A small liquid tank behind the wall of a window cleaning robot needs a closure that a fingernail can open and that can't get lost. Take the axis of the tank's filler bore as datum, and depths from the floor of a 1.2 mm deep recess in the wall. Behind a 9.2 mm hole, the bore is 8.1 mm across and runs from 2.3 to 6.8 mm deep; the wall leans 3.3° to it. The recess is an oval of 21.5 x 11.1 mm, centred 4 mm to one side of the axis. On the other side a slot 6 mm high runs on to 14.8 mm from the axis. A 2.6 mm hole through the remaining 1.3 mm of wall lies 11 mm from the axis, on the oval's side, with 18 mm free behind it. The robot works in any heading, so liquid stands against the closure. 20,000 a year.

The closure has to seal, stay in and stay attached, and one piece of pressed silicone can do all three. Its stem is 8.5 mm across, 0.4 mm tight in the bore, and hollow, so that it gives when pushed in. A 9.1 mm bead near its end catches behind the tank's wall.

The head is 1.4 mm thick, so it stands 0.2 mm proud of the recess. Its tab ends 12 mm from the bore's axis, which leaves 2.8 mm of the slot open for a fingernail.

A 2.7 mm tether with a 3.7 mm barb goes through the small hole. The barb's shoulder sits 10.5 mm deep, so the plug can move out 9.2 mm, just the length of the stem, and then hangs beside the filler. Stem and tether lean 3.3° to the head, to run true to the bore.

Without a tail the barb couldn't be fitted: its cone would jam 0.4 mm into the small hole, before the tip comes out behind the 1.3 mm wall, and the soft tether buckles when it is pushed. So the barb ends in a tail 2.2 mm thick and 15 mm long, which passes the hole freely and leaves 14 mm to grip behind the wall. It pulls the wetted barb through from behind before the wall is mounted, and is then cut off at the barb, since it would reach further than the 18 mm that are free there. The wall is mounted with the stem hanging outside, clear of the tank.

The model, in CadQuery:

```python
"""Filler plug. Its hollow stem seals in the tank's neck, and ends in a bead that catches behind the tank's wall. Pulled out, it hangs on its barbed tether. The tail pulls the barb through the wall from behind, and is then cut off.

The origin is the middle of the oval on the recess's floor; the bore's axis crosses that floor at X = -4, the small hole's at X = 7. Seen from outside, X points right, Y up the wall, whose top leans away, and Z out of it. Sizes are in mm."""

import math
import cadquery as cq

HALF = 105
SEAM = 17
SHOULDER = 44.5
SHOULDER_HALF = 103.4
LEAN = math.atan((HALF - SHOULDER_HALF) / (SHOULDER - SEAM))
PLUG_X = 37.5
PLUG_W = 21
PLUG_H = 10.6
PLUG_T = 1.4
PLUG_TAB = 16
PLUG_TAB_H = 5.4
FILLER_X = 41.5
FILLER_D = 8
TETHER_X = 30.5
TETHER_D = 2.6
TETHER_L = 10.5
TAIL_D = 2.2
TAIL_L = 15


def spin(points):
    """The profile of (radius, z) points, revolved about Z."""
    return cq.Workplane("XZ").polyline(points).close().revolve(360, (0, 0, 0), (0, 1, 0))


r, t = FILLER_D / 2, TETHER_D / 2 + 0.05
stem = spin([(0, 0.5), (r + 0.25, 0.5), (r + 0.25, -7), (r + 0.55, -7.4), (r + 0.55, -7.8), (r - 0.4, -9.2), (r - 1.5, -9.2), (r - 1.6, -0.4), (0, -0.4)])
tether = spin([(0, 0.5), (t, 0.5), (t, -TETHER_L), (t + 0.5, -TETHER_L - 0.2), (t + 0.5, -TETHER_L - 0.8), (TAIL_D / 2, -TETHER_L - 2.3), (TAIL_D / 2, -TETHER_L - 2.3 - TAIL_L), (0, -TETHER_L - 2.3 - TAIL_L)])

plug_tab = (
    cq.Workplane("XY")
    .center(-PLUG_TAB / 2, 0)
    .rect(PLUG_TAB, PLUG_TAB_H)
    .extrude(PLUG_T)
    .edges("|Z")
    .fillet(1.5)
)
p = (
    cq.Workplane("XY")
    .slot2D(PLUG_W, PLUG_H)
    .extrude(PLUG_T)
    .union(plug_tab)
    .faces(">Z")
    .edges()
    .fillet(0.5)
)
for x, part in ((FILLER_X, stem), (TETHER_X, tether)):
    p = p.union(part.rotate((0, 0, 0), (1, 0, 0), math.degrees(LEAN)).translate((PLUG_X - x, 0, 0)))

result = p
```
